- Joins a welding lead's terminal to the outlet post of a robot's wire feeder.
- Current: 350 A at 60% duty, which heats like 271 A steady.
- Datum: the terminal's upper face, at its M8 thread; x forward, y to the far side.
- Terminal: M8 thread from above, on an insulator. The welding lead's lug, 3 mm thick, lies on top of the bar, under the screw's washer.
- Feeder post: 20 mm across, M8 thread from below, at x −74, y 24. Its lower face stands 3 mm above the datum.
- The feeder, and the post with it, is moved up to 8 mm forward or back to set a cable's slack. The joint must stay good at every setting.
- Surroundings: a robot arm at earth potential, metal dust and spatter. A fixed steel bracket, also earthed, stands 24 mm behind the post's middle when the feeder is in mid-travel.
- Yearly need: 400.

The bar lies on the terminal and under the post, whose face is 3 mm higher, so a flat 3 mm copper bar fits without a bend. I laser-cut it with a 24 mm wide outline round both screws.

The feeder's travel goes into a slot at the terminal end, 25 × 9 mm, which gives 8 mm each way. The post end has a plain 9 mm hole. The slot costs section: at least 15 × 3 = 45 mm² remains beside it, or 271 / 45 = 6 A/mm². The full width has 72 mm² and 3.8 A/mm². Over 78 mm between screws the bar loses only about 1.5 W, so the joints matter more than the copper.

Black paint covers everything except the contact faces, since dust or a dropped tool could otherwise bridge it to the arm. Both contact faces are on the upper side: one under the post, and one along the slot, where the lug lies. With the feeder right back, the bar's painted end is 24 − 12 − 8 = 4 mm from the bracket.

The model, in FreeCAD:

```python
"""Current bar. The origin lies 40 mm behind the brief's datum and 24 mm to the far side of it, at the same height."""

import math
import FreeCAD as App
import Part
from FreeCAD import Vector

UP = Vector(0, 0, 1)
CLEAR = {2.5: 2.9, 3: 3.4, 4: 4.5, 5: 5.5, 6: 6.6, 8: 9, 10: 11, 12: 13.5, 14: 15.5, 16: 18}
TERMINAL_AT = (40, -24)
FEEDER_SLIDE = 16
FEEDER_POST_X = -34
BAR_THICK = 3


def radial(angle):
    return Vector(math.cos(angle), math.sin(angle), 0)


def tangents(circles):
    """The straight stretches of a taut line round the circles: (start, end, angle)."""
    lines = []
    for (u0, v0, r0), (u1, v1, r1) in zip(circles, circles[1:] + circles[:1]):
        angle = math.atan2(v1 - v0, u1 - u0) + math.asin((r0 - r1) / math.hypot(u1 - u0, v1 - v0))
        out = radial(angle - math.pi / 2)
        lines.append((Vector(u0, v0, 0) + out * r0, Vector(u1, v1, 0) + out * r1, angle))
    return lines


def outline(circles):
    """The face inside a taut line round the circles."""
    lines = tangents(circles)
    edges = []
    for (start, end, angle), following, (u, v, r) in zip(lines, lines[1:] + lines[:1], circles[1:] + circles[:1]):
        turn = (following[2] - angle) % (2 * math.pi)
        middle = Vector(u, v, 0) + radial(angle + turn / 2 - math.pi / 2) * r
        edges += [Part.LineSegment(start, end).toShape(), Part.Arc(end, middle, following[0]).toShape()]
    return Part.Face(Part.Wire(edges))


BAR_HOLE = (FEEDER_POST_X, 0)
BAR_SLOT_ENDS = [(TERMINAL_AT[0] + way * FEEDER_SLIDE / 2, TERMINAL_AT[1]) for way in (-1, 1)]

bar = outline([(*p, 12) for p in (BAR_HOLE, *BAR_SLOT_ENDS)]).extrude(UP * BAR_THICK)
hole = Part.makeCylinder(CLEAR[8] / 2, BAR_THICK, Vector(*BAR_HOLE, 0))
slot = outline([(*p, CLEAR[8] / 2) for p in BAR_SLOT_ENDS]).extrude(UP * BAR_THICK)

result = bar.cut(hole).cut(slot)
Part.show(result)
```
